Close the tip of a pallet fork. The fork has two upright sides, 20 mm thick and 56 mm high, with their outer faces 180 mm apart. They end 90 mm short of the tip. A 6 mm top plate lies over the whole and will be cut to your outline, with a large window just behind the tip, so do not count on it for strength.

The datum is the middle of the tip, at the sides' lower edge. A photoelectric sensor with an M18 x 1 thread looks forward from 27 mm above it.

The tip goes into pallet pockets with 20 mm to spare on one side and often meets a block first. Allow for 3.7 kN downward on one tip. Two per truck, 300 a year.

With a window behind it, the nose itself has to carry a load at the tip back to the fork's sides. I make it a U-shaped band of 6 mm S355, the full 56 mm high, butt-welded to both sides and flush with their outer faces. With 3.7 kN at the tip, each end sees 1,850 x 90 / 3,136 = 53 MPa in bending.

The outer corners have a radius of 70 mm, so a fork that arrives off line slides past a block instead of catching it. That leaves a flat 40 mm wide in front, enough for the sensor. Its hole is tapped, so the sensor screws straight into the band.

The strip is laser-cut flat, then rolled. The radius is far too large for a sharp bend.

The part in CadQuery (millimetres):

```python
"""Fork nose. Its ends are butt-welded to the fork's sides, which so carry a load on the tip past the sensor's window."""

import cadquery as cq

FORK_W = 180
FORK_LOW = 28
FORK_TOP = 90
FORK_SKIN = 6
FORK_NOSE = 90
FORK_NOSE_R = 70
TIP_SENSOR_Z = 55


def bend(width, depth, r):
    """A block from the nose's open ends forward, its two front corners rounded."""
    return (
        cq.Workplane("XY", origin=(0, -FORK_NOSE, 0))
        .box(width, depth, FORK_TOP - FORK_SKIN - FORK_LOW, centered=(True, False, False))
        .edges("|Z and >Y")
        .fillet(r)
    )


nose = bend(FORK_W, FORK_NOSE, FORK_NOSE_R).cut(
    bend(FORK_W - 2 * FORK_SKIN, FORK_NOSE - FORK_SKIN, FORK_NOSE_R - FORK_SKIN)
)
window = cq.Workplane("XZ", origin=(0, 0, TIP_SENSOR_Z - FORK_LOW)).circle(18 / 2).extrude(FORK_SKIN)

result = nose.cut(window)
```
